This is the pressure tube of the hydraulic cylinder that holds up a loaded hip.

- Pressure: 16 MPa working, 21 MPa at most, on either side of the piston.
- Piston: 20 mm bore size, 11 mm long, with a PTFE-faced seal. It travels 88.5 mm and must not touch either end.
- Lower end: a cap with an M22 × 0.5 male thread enters 8 mm. At its shoulder lies a 1.5 mm rubber ring in a groove 2.15 mm wide and 19.8 mm in diameter at the root.
- Upper end: a gland with the same thread, 6.5 mm into the tube. Its 20 mm nose reaches 14.2 mm in, with a rubber ring 10.7 to 12.8 mm from the tube's end.
- The piston is fitted through the upper end.
- The cylinder swings in a channel 26.2 mm wide.
- Ten a year.

Cap 8, piston 11, travel 88.5 and gland 14.2 mm add up to 121.7. I make the tube 125 mm long, which leaves 3.3 mm to share between the two ends.

The channel allows 25.4 mm outside, with 0.4 mm free on each side. Drawn 42CrMo4 tube gives this size directly; the ends are turned and threaded, and the bore is honed to 20 mm for the seals.

At the foot the seat for the cap's ring is 22.2 mm, which squeezes the 1.5 mm ring to 1.2. This is the thinnest wall under pressure, 1.6 mm. At 21 MPa its inner face sees 21 × (25.4² + 22.2²) / (25.4² − 22.2²) = 157 MPa, well within this steel.

The upper thread's crests are at 21.5 mm, so the piston's seal passes them untouched. A 14° cone then closes it into the bore. Full bore starts 10 mm from the end, just before the gland's ring.

The model, in build123d:

```python
"""Hip barrel."""

import math
from build123d import *

HIP_RANGE = (-10, 115)
KNEE_RANGE = (0, 150)
PIN = 12
HIP_PIN = 16
FLANGE = 1
LINK_PIN = 8
EYE_R = 8
PLAY = 0.04
END_PLAY = 0.1
LEAD = 0.4
FORK = 24
BIG_FORK = 34
MAGNET_D, MAGNET_SEAT = 6, 0.5  # the magnet stands clear of the steel, which would short its field
ANVIL_D, ANVIL_T = 10, 3
ENCODER_D = 24
CAP_H = 10
CLEAR = {2: 2.4, 2.5: 2.9, 3: 3.4, 4: 4.5, 5: 5.5, 6: 6.6}
PLUNGER_D = 14
PLUNGER_H = 16
PLUNGER_CROWN = 2
PLUNGER_CUP = 11.8
ANKLE_FLAT = 11.5
SPRINGS = {
    "Centring spring": dict(wire=2.2, outer=11.4, active_coils=5.25, free_length=23, fitted_length=20.5),
    "Ankle spring": dict(wire=2.2, outer=11.4, active_coils=5.25, free_length=24.1, fitted_length=20.5),
    "Tank spring": dict(wire=4, outer=38, active_coils=6, free_length=94, fitted_length=51),
}
ANKLE_POCKET = ANKLE_FLAT + PLUNGER_CROWN + SPRINGS["Ankle spring"]["fitted_length"]
LINK_T = 16
ARM_W = 22
HIP_CHEEK, KNEE_CHEEK = 11, 6
HIP_GAP, KNEE_GAP = (tongue + 2 * FLANGE + END_PLAY for tongue in (ARM_W, LINK_T))
HIP_FORK, KNEE_FORK = HIP_GAP + 2 * HIP_CHEEK, KNEE_GAP + 2 * KNEE_CHEEK
UPPER_W = 32
TRUNNION_SCREW = 11
TRUNNION_ROOT, TRUNNION_WAIST = 6.5, 3.4
FORK_TOP = 60
COLLAR = 4
POST = 80
JOURNAL = FORK_TOP + FLANGE - ANKLE_POCKET
SHEET = 3.04
PAD_D = 11
COUPLER_Y, ROCKER_Y = (width / 2 + END_PLAY + FLANGE for width in (LINK_T, KNEE_FORK))
SPACER = 2.8
CYLINDER = {
    "Knee": dict(tube=17.46, bore=14, thread=15, mouth=16, stud=6, flat=8, neck=10, port=17, cap=24, barrel=169, head=7, rod=157.5, eye=16, range=KNEE_RANGE, speed=320),
    "Hip": dict(tube=25.4, bore=20, thread=22, mouth=22, stud=8, flat=11, neck=13, port=15.5, cap=24, barrel=125, head=21, rod=134.5, eye=24, range=HIP_RANGE, speed=140),
}
PISTONS = {"Knee": "Piston", "Hip": "Hip piston"}
ROD, ROD_STUD, UNDERCUT, SPIGOT, PISTON = 9.52, 9, 2, 8, 11  # the rods are 3/8 inch
RING_LEAD, RING_LEAD_ANGLE, STUD_LAND = 0.8, 20, 1  # the piston's lead-in to ISO 3601-2, its edges rounded; the land keeps the ring past it
FINE, MOUTH_THREAD, MOUTH_CONE, GLAND_THREAD = 0.5, 7, 3, 6.5  # the piston's seal clears the mouth's thread and enters by a cone of 14 degrees
SEAL_W, SEAL_DEPTH = 2.15, 1.2  # static 1.5 mm rings of NBR 90, squeezed 20%
SLIPPER_W, SLIPPER_DEPTH, WIPER_D, WIPER_H = 2.2, 2.45, 13, 2.8  # the groove of PTFE slipper seals on a 1.78 mm ring
LOCK_RING, GLAND_LIFT, GLAND_SEAL, ROD_SEAL = 3.5, 5.5, -18.3, 11  # the hip's gland is turned until its port faces rearward, then locked
RETAINER = 10.8
RETAINER_THREAD = 18
RETAINER_D = 22
RETAINER_FLANGE = 2.8
GLAND_PORT = 5
EYE_FACE = 9
MOUNT_T = 4
POD_T = 4.76
SLEEVE_D = 8
SLEEVE_FLANGE = 1.5
SLEEVE = 2 * MOUNT_T + POD_T
SHAFT = 6
COUPLING_FROM = 4.5
COUPLING_TO = 19.5
TANK_D = 56
TANK_H = 66
TANK_BORE = 48
TANK_THREAD = 52
TANK_STEP = 11
TANK_FLOOR = 12
LID_RECESS = 24
LID_DOME = 45
LID_TOP = 20
TANK_PISTON = 18
TANK_CROWN = 5
TANK_CUP = 40
TANK_SEAL = 4


def outline(*corners):
    """A face through corners (x, y) or (x, y, radius)."""
    points, runs = [Vector(c[0], c[1]) for c in corners], []
    for k, (corner, p) in enumerate(zip(corners, points)):
        a, b = (points[k - 1] - p).normalized(), (points[(k + 1) % len(points)] - p).normalized()
        r, half = corner[2] if len(corner) > 2 else 0, math.radians(a.get_angle(b)) / 2
        runs.append([p + a * r / math.tan(half), p + (a + b).normalized() * (r / math.sin(half) - r), p + b * r / math.tan(half)] if r else [p])
    edges = []
    for run, following in zip(runs, runs[1:] + runs[:1]):
        if len(run) == 3:
            edges.append(Edge.make_three_point_arc(*run))
        if (following[0] - run[-1]).length > 1e-6:
            edges.append(Edge.make_line(run[-1], following[0]))
    face = Face(Wire(edges))
    return face if face.normal_at().Z > 0 else -face


def half_section(outside, inside=()):
    """The section of a turned piece from (diameter, z), both lists rising along z."""
    inside = list(inside) or [(0, outside[0][1]), (0, outside[-1][1])]
    return Plane.XZ * outline(*[(d / 2, z) for d, z in list(outside) + inside[::-1]])


def plain(d, z0, z1, edge=LEAD):
    """A diameter with both ends chamfered; a negative edge for a bore."""
    return [(d - 2 * edge, z0), (d, z0 + abs(edge)), (d, z1 - abs(edge)), (d - 2 * edge, z1)]


def pin_profile(length, size=PIN):
    """A waist for the set screw, and a pocket for the encoder's magnet."""
    a, b, c, d = plain(size - PLAY, -length / 2, length / 2, 0.5)
    waist = [(b[0], -2.5), (size - 1, -2.5), (size - 1, 2.5), (b[0], 2.5)]
    return [a, b, *waist, c, d], magnet_pocket(-length / 2, length / 2)


def trunnion_profile():
    """The set screw stands in a waist, whichever way round the pin goes in."""
    a, b, c, d = plain(LINK_PIN - PLAY, -UPPER_W / 2, UPPER_W / 2)
    waists = [p for s in (-1, 1) for p in groove(b[0], TRUNNION_ROOT, s * TRUNNION_SCREW - TRUNNION_WAIST / 2, TRUNNION_WAIST)]
    return [a, b, *waists, c, d], ()


def magnet_pocket(foot, top):
    return [(0, foot), (0, top - MAGNET_SEAT), (MAGNET_D + 0.1, top - MAGNET_SEAT), (MAGNET_D + 0.1, top)]


def link_pin_profile(half):
    """A headed pin with the groove of a DIN 6799 6 clip."""
    d, grip = LINK_PIN - PLAY, half + 0.1
    groove = [(d, -grip - 0.75), (6, -grip - 0.75), (6, -grip), (d, -grip)]
    return [(d - 0.8, -grip - 2.2), (d, -grip - 1.8), *groove, (d, grip), (12, grip), (12, grip + 0.9), (11.4, grip + 1.2)]


def groove(lip, root, z, width):
    return [(lip, z), (root, z), (root, z + width), (lip, z + width)]


def cap_profile(size):
    z, tube, thread = size["cap"], size["tube"], size["thread"]
    root = thread + 0.2 - 2 * SEAL_DEPTH
    return [(tube - 4, -EYE_R), (tube, 2 - EYE_R), (tube, z), (root, z), (root, z + SEAL_W), (thread, z + SEAL_W), (thread, z + SPIGOT - 0.7), (thread - 1.4, z + SPIGOT)], ()


def barrel_profile(size):
    thread, bore, mouth, top = size["thread"], size["bore"], size["mouth"], size["barrel"]
    foot = [(thread + 0.8, 0), (thread + 0.2, LEAD), (thread + 0.2, SEAL_W), (thread, SEAL_W), (thread, SPIGOT + 1), (thread - FINE, SPIGOT + 1), (bore, SPIGOT + 2)]
    head = [(bore, top - MOUTH_THREAD - MOUTH_CONE), (mouth - FINE, top - MOUTH_THREAD), (mouth, top - MOUTH_THREAD), (mouth, top - 0.3), (mouth + 0.2, top)]
    return [(size["tube"], 0), (size["tube"], top)], foot + head


def gland_head(size):
    """The thread's relief and the head."""
    top, tube, thread = size["head"], size["tube"], size["mouth"]
    return [(thread, -SEAL_W), (thread - 0.8, -SEAL_W), (thread - 0.8, 0), (tube, 0), (tube, top - 1), (tube - 2, top)]


def rod_guide(foot, top):
    """A bore that ends in the wiper's seat."""
    return [(ROD, foot), (ROD, top - WIPER_H), (WIPER_D, top - WIPER_H), (WIPER_D, top)]


def knee_gland_profile(size):
    """It holds no oil, and guides the rod over its whole length."""
    return [(size["mouth"] - 1.4, -GLAND_THREAD), (size["mouth"], 0.7 - GLAND_THREAD), *gland_head(size)], rod_guide(-GLAND_THREAD, size["head"])


def hip_gland_profile(size):
    """Its nose seals in the bore, however far it is screwed in; an annulus round the rod leads to the port. The rod's seal drops in unbent from the top."""
    d, end, start, room = size["bore"] - 0.05, GLAND_SEAL - 1.4, -GLAND_LIFT - GLAND_THREAD, GLAND_PORT + 3
    spigot = [*plain(d, end, 0)[:2], *groove(d, size["bore"] - 2 * SEAL_DEPTH, GLAND_SEAL, SEAL_W), (d, start), (size["mouth"], start + 1)]
    seal, floor = ROD + 2 * SLIPPER_DEPTH, ROD_SEAL + SLIPPER_W
    socket = [(RETAINER_THREAD + 0.2, floor), (RETAINER_THREAD + 0.2, floor + SEAL_W), (RETAINER_THREAD, floor + SEAL_W), (RETAINER_THREAD, size["head"])]
    return spigot + gland_head(size), [(ROD + 3, end), (ROD + 3, room), (ROD, room), (ROD, ROD_SEAL), (seal, ROD_SEAL), (seal, floor - 0.3), (seal + 0.4, floor), *socket]


def retainer_profile():
    """Its nose closes the rod seal's groove; it guides the rod and holds the wiper."""
    d, neck = RETAINER_THREAD, RETAINER - RETAINER_FLANGE
    spigot = [(d - 1.2, 0), (d, 0.6), (d, neck - SEAL_W), (d - 0.8, neck - SEAL_W), (d - 0.8, neck)]
    return [*spigot, (RETAINER_D, neck), *plain(RETAINER_D, neck, RETAINER)[2:]], rod_guide(0, RETAINER)


def rod_profile(size):
    """The piston seats on a square shoulder; the eye's end leads into the rod's seal."""
    thread, root, top = size["stud"], size["stud"] - 1.4, size["rod"]
    stud = [(root, -ROD_STUD), (thread, 0.7 - ROD_STUD), (thread, -UNDERCUT), (root, -UNDERCUT), (root, 0)]
    shaft = [(thread, -STUD_LAND), (thread, 0), (ROD - PLAY, 0), (ROD - PLAY, top - 0.6), (ROD - 0.6, top)]
    return [(d, z - STUD_LAND) for d, z in stud] + shaft + [(d, top - z) for d, z in reversed(stud)], ()


def piston_profile(size):
    """A slipper seal runs in the bore; a ring in the stud's undercut seals the thread."""
    a, b, c, d = plain(size["bore"] - 0.05, 0, PISTON)
    stud, step = size["stud"], PISTON - STUD_LAND - UNDERCUT
    socket, flare = stud + 0.2, 2 * RING_LEAD * math.tan(math.radians(RING_LEAD_ANGLE))
    inside = [(stud, 0), (stud, step - LEAD), (socket, step), (socket, PISTON - RING_LEAD), (socket + flare, PISTON)]
    return [a, b, *groove(b[0], size["bore"] - 2 * SLIPPER_DEPTH, (PISTON - SLIPPER_W) / 2, SLIPPER_W), c, d], inside


def cup_profile(d, crown, height):
    """The inside of a piston that seats a spring."""
    return [(0, 0), (0, crown), (d, crown), (d, height)]


def tank_piston_profile():
    a, b, c, d = plain(TANK_BORE - 0.08, 0, TANK_PISTON, 0.6)
    return [a, b, *groove(b[0], TANK_BORE - 3.4, TANK_SEAL - 1.35, 2.7), c, d], cup_profile(TANK_CUP, TANK_CROWN, TANK_PISTON)


def tank_lid_profile():
    foot = 1 - TANK_STEP
    spigot = [(TANK_THREAD - 2, foot), (TANK_THREAD, foot + 1), (TANK_THREAD, -3), (TANK_THREAD - 2.2, -3), (TANK_THREAD - 2.2, 0)]
    outside = [*spigot, (TANK_D, 0), *plain(TANK_D, 0, 6, 0.6)[2:], (LID_DOME, 6), *plain(LID_DOME, 0, LID_TOP, 1)[2:]]
    return outside, [(TANK_CUP, foot), (TANK_CUP, foot + LID_RECESS), (4, foot + LID_RECESS), (4, LID_TOP)]


def tank_profile():
    step = TANK_H - TANK_STEP
    relief = [(TANK_THREAD + 0.4, step), (TANK_THREAD + 0.4, step + 3), (TANK_THREAD, step + 3)]
    return plain(TANK_D, 0, TANK_H, 0.6), [(10, 0), (10, TANK_FLOOR), (TANK_BORE, TANK_FLOOR), (TANK_BORE, step - 1.5), (TANK_BORE + 1.2, step), *relief, (TANK_THREAD, TANK_H)]


LINK_PINS = {"Rocker pin": ROCKER_Y + SHEET, "Coupler pin": COUPLER_Y + SHEET, "Cylinder pin": CYLINDER["Knee"]["flat"], "Crank pin": EYE_FACE}  # half the grip
ROCKER_PIN = link_pin_profile(LINK_PINS["Rocker pin"])
TURNED = {
    "Short pin": pin_profile(FORK),
    "Long pin": pin_profile(BIG_FORK),
    "Knee pin": (pin_profile(KNEE_FORK)[0], ()),
    "Hip pin": pin_profile(HIP_FORK, HIP_PIN),
    "Trunnion pin": trunnion_profile(),
    "Rocker pin": (ROCKER_PIN, magnet_pocket(ROCKER_PIN[0][1], ROCKER_PIN[-1][1])),
    **{name: (link_pin_profile(LINK_PINS[name]), ()) for name in ("Coupler pin", "Cylinder pin", "Crank pin")},
    "Link spacer": (plain(14, 0, SPACER, 0.3), [(8.2, 0), (8.2, SPACER)]),
    "Plunger": (plain(PLUNGER_D - 0.06, 0, PLUNGER_H, 0.3), cup_profile(PLUNGER_CUP, PLUNGER_CROWN, PLUNGER_H)),
    "Stance anvil": (plain(ANVIL_D - 0.1, 0, ANVIL_T, 0.3), ()),
    "Lock ring": (plain(CYLINDER["Hip"]["tube"], 0, LOCK_RING, 0.3), [(CYLINDER["Hip"]["mouth"], z) for z in (0, LOCK_RING)]),
    "Knee cap": cap_profile(CYLINDER["Knee"]),
    "Hip cap": cap_profile(CYLINDER["Hip"]),
    "Knee barrel": barrel_profile(CYLINDER["Knee"]),
    "Hip barrel": barrel_profile(CYLINDER["Hip"]),
    "Knee gland": knee_gland_profile(CYLINDER["Knee"]),
    "Hip gland": hip_gland_profile(CYLINDER["Hip"]),
    "Seal retainer": retainer_profile(),
    "Knee rod": rod_profile(CYLINDER["Knee"]),
    "Hip rod": rod_profile(CYLINDER["Hip"]),
    "Knee eye": ([(10, -CYLINDER["Knee"]["eye"]), (16, -8), (16, 3), (12, 7.5)], ()),
    "Hip eye": ([(13, -CYLINDER["Hip"]["eye"]), (20, -17), (20, 7), (16, 9)], ()),
    **{name: piston_profile(CYLINDER[joint]) for joint, name in PISTONS.items()},
    "Shank post": ([*plain(PIN - PLAY, -JOURNAL, 0)[:2], (PIN - PLAY, 0), (20, 0), (20, COLLAR), (PIN - PLAY, COLLAR), *plain(PIN - PLAY, 0, COLLAR + POST)[2:]], ()),
    "Pivot cap": ([(BIG_FORK, 0), *plain(BIG_FORK, 0, CAP_H)[2:]], [(ENCODER_D + 0.6, 0), (ENCODER_D + 0.6, CAP_H - 2), (5, CAP_H - 2), (5, CAP_H)]),
    "Coupling": (plain(14, COUPLING_FROM, COUPLING_TO), plain(SHAFT, COUPLING_FROM, COUPLING_TO, -0.3)),
    "Tank": tank_profile(),
    "Tank piston": tank_piston_profile(),
    "Tank lid": tank_lid_profile(),
    "Mount sleeve": ([*plain(16, -SLEEVE_FLANGE, 0)[:2], (16, 0), (SLEEVE_D, 0), *plain(SLEEVE_D, 0, SLEEVE, 0.3)[2:]], [(CLEAR[5], -SLEEVE_FLANGE), (CLEAR[5], SLEEVE)]),
    "Stop pad": tuple([(d, s * (KNEE_GAP / 2 - END_PLAY)) for s in (-1, 1)] for d in (PAD_D, LINK_PIN)),
}


def turned(outside, inside=()):
    with BuildPart() as piece:
        revolve(half_section(outside, inside), Axis.Z)
    return piece.part


result = turned(*TURNED['Hip barrel'])
```
